The impeller drives a small waterjet on a rescue boat. z forward from the jet's aft end, in mm.
1. Shaft 11.97 across. A 4 x 22 cross pin at z 92 drives it and takes its forward thrust; a washer at z 59.7 keeps it from sliding off aft.
2. Between a fixed hub ahead, ending at z 98, and one behind, starting at z 58, both 44 across.
3. Runs in a shroud of radius 55.5 at z 58 to 55.8 at z 96.
4. Moves about 27 litres a second aft at well under 5,000 rpm; peak 3.5 N m and 205 N.
5. Right-handed. Salt water, sand, some weed.
6. Slides on from aft. 600 a year.

27 litres a second through the ring between hub and shroud, about 0.0082 m², flow at 3.3 m/s. With a pitch of 65 mm that takes some 3,050 rpm without slip, which leaves a good margin for slip below 5,000.

Twisted blades with smooth faces suit investment casting, and A356 keeps the rotor light; a coating guards it. Each of the three blades covers 104°, less than a third of a turn, so they don't overlap and the die can part along them.

At the root the blades are up to 6 mm thick, measured along the shaft. A third of the thrust, 68 N at 18 mm, on a root 40 mm long and 4 mm thick gives 11 MPa.

The tips are milled to 109 mm, for a gap of little over 1 mm. The 44 mm hub carries on the line of its neighbours. A slot 4.1 mm wide, open at the hub's front, drops over the pin as the impeller slides on, and its floor passes the thrust to the pin.

CAD program (CadQuery, mm):

```python
"""Impeller."""

import cadquery as cq

SHAFT_D = 12
PIN_Z = 92
PIN_D = 4
PIN_L = 22
IMPELLER_D, HUB_D, IMPELLER_AFT, IMPELLER_FRONT, BLADES, BLADE_PITCH, BLADE_AFT = 109, 44, 60, 96, 3, 65, 70
BLADE_ROWS = [(0, 56, 2.2, 1.6), (13, 56, 4.2, 2.6), (26, 56, 5.4, 3.2), (39, 56, 6, 3.5), (52, 56, 6, 3.5), (65, 56, 5.6, 3.2), (78, 54, 4.8, 2.8), (91, 48, 3.6, 2.2), (104, 36, 2, 1.6)]  # angle, reach, thickness at root and tip


def blade_height(angle):
    return BLADE_AFT + BLADE_PITCH * angle / 360


def blade_section(reach, root, tip):
    """A tapering blade, rounded into the hub."""
    r, blend = HUB_D / 2 - 0.15, 0.4 * root
    return (
        cq.Workplane("XZ")
        .moveTo(r - 2, -root / 2 - blend)
        .lineTo(r - 2, root / 2 + blend)
        .lineTo(r, root / 2 + blend)
        .radiusArc((r + blend, root / 2), -1.05 * blend)
        .lineTo(reach, tip / 2)
        .lineTo(reach, -tip / 2)
        .lineTo(r + blend, -root / 2)
        .radiusArc((r, -root / 2 - blend), -1.05 * blend)
        .close()
        .val()
    )


def impeller_casting(stock):
    """Hub and right-handed blades, with stock on the hub's ends."""
    blade = cq.Solid.makeLoft(
        [blade_section(*sizes).moved(cq.Location((0, 0, blade_height(a)), (0, 0, 1), a)) for a, *sizes in BLADE_ROWS]
    )
    casting = (
        cq.Workplane("XY", origin=(0, 0, IMPELLER_AFT - stock))
        .circle(HUB_D / 2)
        .extrude(IMPELLER_FRONT - IMPELLER_AFT + 2 * stock)
    )
    for i in range(BLADES):
        casting = casting.union(cq.Workplane(obj=blade).rotate((0, 0, 0), (0, 0, 1), i * 360 / BLADES))
    return casting


envelope = cq.Workplane("XY").circle(IMPELLER_D / 2).extrude(IMPELLER_FRONT + 1)
bore = cq.Workplane("XY").circle(SHAFT_D / 2).extrude(IMPELLER_FRONT + 1)
# the drive pin lies in this slot
pin_slot = (
    cq.Workplane("XY", origin=(0, 0, PIN_Z - PIN_D / 2))
    .slot2D(PIN_L + 1 + PIN_D + 0.1, PIN_D + 0.1)
    .extrude(10)
)
countersink = cq.Workplane(
    obj=cq.Solid.makeCone(SHAFT_D / 2 - 0.5, SHAFT_D / 2 + 0.5, 1, pnt=cq.Vector(0, 0, IMPELLER_FRONT - 1))
)

result = impeller_casting(0).intersect(envelope).cut(bore).cut(pin_slot).cut(countersink)
```
